Design the carrier that lets a server's full-height card and its riser board lift out as one. x runs rearwards from the rack posts, y from the middle, z from the underside.

- The riser, 1.57 thick, has its near face at y 94.2, 3.4 mm holes at x 655 and 784, z 26, and its top edge at z 41.4 from x 656.5 to 787.5.
- Its fingers enter their socket over the last 7.75 mm of lowering. Before that, a 3 mm pin should guide the carrier; it stands 3 mm out of the chassis wall (y 219) at x 537.5, z 30.
- The slot frame hangs below, its top at z 40.6, x 825 to 833, y 105 to 200.
- The cover's underside is at z 42.85; its gasket, 5 wide and 1.6 thick, presses down at x 821.
- A flat lifting strap has 10 mm necks, 84 apart along y about x 802, y 141.

The card weighs up to 0.5 kg and needs air. 3,000 a year.

A flat plate over the card ties everything together. It is 1.0 mm galvanised steel at z 40.6 to 41.6, punched and folded. The gasket, reaching down to 41.25, is squeezed 0.35 mm and holds it.

A 22 mm flange at y 90.2 carries the riser on 4 mm clinched standoffs. The board's top edge rises into the plate's thickness, so the plate has a 132 mm slot there.

At the front a second flange, 24 deep, runs beside the chassis wall. Its slot is 3.5 wide and opens downwards in a funnel. The funnel meets the pin 13.9 mm above the seat, well before the fingers' 7.75.

The rear edge extends to x 833 over the slot frame for spot welds. A bead 88 mm long and 0.6 deep stiffens it. It runs under the gasket's front part, so along the bead the gasket is squeezed only over its rear 1.9 mm, x 821.6 to 823.5. Two slots take the strap's necks, and 4 mm square vents let a little air out above the card, into the 1.25 mm gap under the cover; most of the card's air must leave through the slot frame. The plate is cut back along its outer side. It also has four tapped M3 collars and two plain holes.

CAD program (CadQuery, mm):

```python
"""Long cage."""

import math

import cadquery as cq

SIDE = 220
T, R = 1.0, 0.8  # chassis sheet and its inside bend radius
RELIEF = 1.5
REAR = 826
LIP_END = 833
COLLAR_H = 1.1  # tapped M3 collars
CLINCH_HOLE = 4.2
PIN_D = 3
VENT, VENT_PITCH = 4, 6.1
BEAD_H = 0.6
CAGE_TOP = 41.6
TALL_SEAT = 204.2
RISER_T, STANDOFF = 1.57, 4
LONG_WALL = 90.2
LONG_SCREWS = [(655, 26), (784, 26)]
CAGE_PIN = (537.5, 30)
LONG_TAPS = [(547, 156), (572, 156), (558, 106), (584, 106)]
LONG_BEADS = [(817.5, 141, 88, 7, 90)]  # x, y, length, width, turn
STRAP_NECK = 10
LONG_STRAP = (802, 141, 84)
Y = cq.Vector(0, 1, 0)
Z = cq.Vector(0, 0, 1)


def level(z):
    """Workplane (x, y), facing up."""
    return cq.Workplane("XY", origin=(0, 0, z))


def side(y):
    """Workplane (x, z), facing -y."""
    return cq.Workplane("XZ", origin=(0, y, 0))


def grid(x, y, nx, ny, pitch):
    """nx by ny points about x, y."""
    return [(x + (i - (nx - 1) / 2) * pitch, y + (j - (ny - 1) / 2) * pitch) for i in range(nx) for j in range(ny)]


def flange(sheet, start, length, out, up, reach):
    """Folds a length of the sheet's edge toward up, between reliefs. start is the lower end of the outer corner."""
    middle = cq.Vector(*start) + cq.Vector(length / 2, 0, 0)
    bend = R + T
    edge = cq.Workplane(cq.Plane(origin=middle, xDir=out, normal=up))
    room = edge.center(-bend / 2, 0).rect(bend, length).extrude(T)
    reliefs = (
        edge.pushPoints([(-(bend + T) / 2, s * (length + RELIEF) / 2) for s in (-1, 1)])
        .rect(bend + T, RELIEF)
        .extrude(T)
    )
    c = math.sqrt(0.5)
    section = (
        cq.Workplane(cq.Plane(origin=middle, xDir=out, normal=out.cross(up)))
        .moveTo(-bend, 0)
        .threePointArc((-bend + bend * c, bend - bend * c), (0, bend))
        .lineTo(0, reach)
        .lineTo(-T, reach)
        .lineTo(-T, bend)
        .threePointArc((-bend + R * c, bend - R * c), (-bend, T))
        .close()
        .extrude(length / 2, both=True)
    )
    return sheet.cut(room).cut(reliefs).union(section)


top, wall = level(CAGE_TOP), SIDE - T - 0.2
cage = (
    level(CAGE_TOP)
    .polyline([(525, LONG_WALL), (REAR, LONG_WALL), (REAR, 105), (LIP_END, 105), (LIP_END, TALL_SEAT - 4), (REAR - 2.5, TALL_SEAT - 4),
               (REAR - 2.5, 207), (809, 207), (770, 160), (678, 160), (550, 213), (550, wall), (525, wall)])
    .close()
    .extrude(-T)
)
cage = flange(cage, (556, LONG_WALL, CAGE_TOP), REAR - 4 - 556, -Y, -Z, 22)
cage = flange(cage, (525, wall, CAGE_TOP), 25, Y, -Z, 24)

# Pin slot, open downward, with a funnel
(x, z), w, foot = CAGE_PIN, PIN_D / 2 + 0.25, CAGE_TOP - 24
outline = [(w, z + PIN_D / 2 + 0.2), (w, foot + 2), (w + 2, foot)]
cage = cage.cut(
    side(wall)
    .polyline([(x + a, b) for a, b in outline] + [(x - a, b) for a, b in outline[::-1]])
    .close()
    .extrude(T)
)

cage = cage.cut(side(LONG_WALL).pushPoints(LONG_SCREWS).circle(CLINCH_HOLE / 2).extrude(-T))
cage = cage.cut(top.center(722, LONG_WALL + STANDOFF + RISER_T / 2).rect(132, RISER_T + 0.6).extrude(-T))

# Tapped collars drawn out of the face
cage = cage.union(level(CAGE_TOP - T).pushPoints(LONG_TAPS).circle((3 + T) / 2).extrude(-COLLAR_H))
cage = cage.cut(top.pushPoints(LONG_TAPS).circle(3 / 2).extrude(-T - COLLAR_H))

cage = cage.cut(top.pushPoints([(650, 103), (668, 103)]).circle(3 / 2).extrude(-T))
vents = [(x, y) for x, y in grid(774, 137.5, 6, 10, VENT_PITCH) if y < 149 or y - x < -622]
cage = cage.cut(top.pushPoints(vents).rect(VENT, VENT).extrude(-T))

# Beads stand out of the lower face; the sizes are their flats'
for x, y, length, width, turn in LONG_BEADS:
    bead, hollow = [
        level(z)
        .center(x, y)
        .slot2D(length + 2 * BEAD_H, width + 2 * BEAD_H, turn)
        .extrude(-BEAD_H, taper=45)
        for z in (CAGE_TOP - T, CAGE_TOP)
    ]
    cage = cage.union(bead).cut(hollow)

x, y, span = LONG_STRAP
cage = cage.cut(
    top.pushPoints([(x, y - span / 2), (x, y + span / 2)]).rect(STRAP_NECK + 0.6, 3).extrude(-T)
)

result = cage
```
